Slippers carry the pistons of a 280 bar pump over a hard, lapped swashplate at 3,000 rpm; production takes 27,000 a year. From the centre of the piston's steel ball, 10.97 mm in diameter, the swashplate's face is 11 mm away. A 2 mm hole through the piston brings oil at cylinder pressure to the ball's end. The piston presses with 4.6 kN, 5.8 kN at 350 bar peaks, and leans up to 17.5° from square; on the return stroke it has to be pulled back with about 50 N. A retainer plate with 16.5 mm holes holds the slipper down, its lower face 7.5 mm from the ball's centre. Neighbouring slippers come as close as 20.5 mm, centre to centre.

At 4.6 kN the slipper must float on oil. I give the sole the largest diameter the spacing allows, 20 mm, with a 9 mm pocket. The pocket and the film round it act like 157 mm² at full pressure, or 4.4 kN. Square to the tilted face the piston pushes with 4.85 kN, so oil carries about 91 % and the rest keeps the sole down. A 1 mm jet feeds the pocket and limits the leak if the sole lifts.

Aluminium bronze runs well on hard iron and is ductile enough to swage. The slipper is turned with an open skirt, which is then closed over the ball to 2 mm past its centre. The mouth ends at 10.2 mm, less than the ball, and holds against the return pull. The skirt thins to about 0.9 mm at the lip so that it folds without cracking.

The 3.5 mm sole flange meets the retainer, and the 13.5 mm neck stands free in its hole.

CAD program (FreeCAD, mm):

```python
"""Slipper. The skirt is turned open, and closed over the piston's ball."""

from math import sqrt
import FreeCAD as App
import Part
from FreeCAD import Vector

BALL_R = 5.5
SOLE, SOLE_D, SOLE_T, SLIPPER_NECK, SKIRT, POCKET_D, POCKET_H, JET_D = 11, 20, 3.5, 13.5, 2, 9, 0.6, 1


def on_ball(radius, z):
    return sqrt(radius ** 2 - z ** 2), z


def slipper_outline(swaged=True):
    sole, neck = SOLE_D / 2, SLIPPER_NECK / 2
    return [(sole, -SOLE), (sole, SOLE_T - SOLE), (neck, SOLE_T - SOLE), (neck, 0), (6 if swaged else 6.2, SKIRT)]


def socket_outline(swaged=True):
    depth, chamber = on_ball(BALL_R, 2.5)
    start = [(chamber, -BALL_R), (chamber, -depth)]
    if swaged:
        return start + [(*on_ball(BALL_R, SKIRT), BALL_R)]
    return start + [(BALL_R, 0, BALL_R), (BALL_R, SKIRT)]


def trace(outline):
    """Edges in the XZ plane. A third number is the radius of an arc about the origin."""
    edges = []
    for a, b in zip(outline, outline[1:]):
        p, q = Vector(a[0], 0, a[1]), Vector(b[0], 0, b[1])
        if len(b) > 2:
            middle = (p + q).normalize() * b[2]
            edges.append(Part.Arc(p, middle, q).toShape())
        else:
            edges.append(Part.LineSegment(p, q).toShape())
    return edges


def turned(outline):
    """Revolves all that lies between the outline and the Z axis."""
    edges = trace([(0, outline[0][1]), *outline, (0, outline[-1][1]), (0, outline[0][1])])
    section = Part.Face(Part.Wire(edges))
    return section.revolve(Vector(0, 0, 0), Vector(0, 0, 1), 360)


def round_bar(d, z0, z1):
    return Part.makeCylinder(d / 2, z1 - z0, Vector(0, 0, z0))


swaged = True

slipper = turned(slipper_outline(swaged))
slipper = slipper.cut(turned(socket_outline(swaged)))
slipper = slipper.cut(round_bar(POCKET_D, -SOLE, POCKET_H - SOLE))
slipper = slipper.cut(round_bar(JET_D, -SOLE, 0))

result = slipper
Part.show(result)
```
